This part holds one travel drive at the rear of a drilling rig's track frame. Take the sprocket axis as datum.

The drive's flange is 330 mm across, with a 200 mm pilot that passes inboard through your part. Eight M16 bolts sit on a 290 mm circle, the first 22.5° above horizontal. The flange is 20 mm thick.

The track frame's side wall ends 277 mm ahead of the axis. It is flat from 111 mm below the axis to 72 mm above, and its outer surface lies in the plane of the drive's seat. Above and below the flat it bends away from your part, with a 28 mm outer radius. A 9.5 mm plate closes the wall's end, and its edge stops 2 mm short of that outer surface. Your part goes on the inboard side, where the main frame's web stands 60 mm away. Ribs will later join the two.

The drive gives 7 kN m, and the chain pulls with 29 kN, 125 mm outboard of the drive's seat. Expect mud, water and shocks. We need 120 a year.

The drive sits well behind the end of the track frame, so the part is an arm as well as a flange. I cut it from 19 mm S355 plate by laser, then drill and tap it in a jig; it is welded to the frame and painted.

The rear is a 185 mm radius, 20 mm beyond the drive's flange. The pilot hole is 201 mm. The eight threads use the full 19 mm, about 1.2 bolt diameters, so no nuts are needed in the narrow space behind.

The arm tapers forward to 500 mm, which gives 223 mm of overlap with the side wall. Its end runs from 110 mm below the axis to 70 mm above, just within the wall's flat, so the front edge takes a plain fillet. The top and bottom edges do not: they leave the flat about 10 mm behind the end, where the wall bends away. There the weld fills the groove between the bend and the arm, back to the wall's end. These two welds lie 183 mm apart, so the 7 kN m puts 7,000,000 / 183 = 38,300 N on each. Even with all of the chain's pull on one of them, that makes 67 kN, or 64 MPa in a 5 mm throat 210 mm long. Across the wall's end the closing plate leaves no room for a fillet on the wall, so a bead over the 2 mm gap there only keeps water out.

Where the wall ends, the arm is about 268 mm deep. The drive's 7 kN m gives 7,000,000 / (19 × 268² / 6) = 31 MPa there, in the plate's own plane, and the chain's pull adds 29,000 / (19 × 268) = 6 MPa.

Sideways the plate can't do without the ribs. The chain pulls 134 mm outboard of the plate's middle, which makes 3.9 kN m. The plate alone would see 3,900,000 / (268 × 19² / 6) = 242 MPa from that, too near the steel's yield of 345 MPa for a drive that takes shocks. The ribs must carry this moment into the web, so they are welded in before the drive is run.

The model, in build123d:

```python
"""Drive plate."""

import math
from collections import namedtuple
from build123d import *

Round = namedtuple("Round", "u v r")  # an outline runs round this centre; a negative radius is a hollow
T19 = 19.05
DRIVE_PILOT = 200
DRIVE_PCD = 290
CASE_BOLTS = 8
CUT = Mode.SUBTRACT


def side(t):
    """The sketch plane (x, z) of a plate that is centred on y = 0."""
    return Plane.XZ.offset(-t / 2)


def outline(corners, mode=Mode.ADD):
    """A closed outline through corners (u, v), filleted corners (u, v, radius) and Round centres."""
    centres = [Vector(c[0], c[1]) for c in corners]
    ahead = centres[1:] + centres[:1]
    hand = math.copysign(1, sum(a.cross(b).Z for a, b in zip(centres, ahead)))
    radii = [hand * c.r if isinstance(c, Round) else 0 for c in corners]
    ways = [(b - a).normalized().rotate(Axis.Z, -math.degrees(math.asin((s - r) / (b - a).length))) for a, b, r, s in zip(centres, ahead, radii, radii[1:] + radii[:1])]
    ends, edges = [], []
    for corner, centre, r, before, after in zip(corners, centres, radii, ways[-1:] + ways, ways):
        if r:
            start, end = (centre + Vector(way.Y, -way.X) * r for way in (before, after))
        else:
            setback = corner[2] * math.tan(math.radians(before.get_angle(after)) / 2) if len(corner) > 2 else 0
            start, end = centre - before * setback, centre + after * setback
        if (end - start).length > 1e-6:
            edges.append(Edge.make_tangent_arc(start, before, end))
        ends.append((start, end))
    edges += [Edge.make_line(a[1], b[0]) for a, b in zip(ends, ends[1:] + ends[:1])]
    add(Face(Wire(edges)), mode=mode)


def holes(d, *spots):
    with Locations(*spots):
        Circle(d / 2, mode=CUT)


def ring(pcd, count, start=0.5):
    """Spots on a bolt circle; start is a share of their spacing."""
    return [(pcd / 2 * math.cos(a), pcd / 2 * math.sin(a)) for a in (2 * math.pi * (i + start) / count for i in range(count))]


with BuildPart() as plate:
    with BuildSketch(side(T19)):
        outline([Round(0, 0, 185), (-500, 70, 15), (-500, -110, 15)])
        holes(DRIVE_PILOT + 1, (0, 0))
        holes(16, *ring(DRIVE_PCD, CASE_BOLTS))
    extrude(amount=T19)

result = plate.part
```
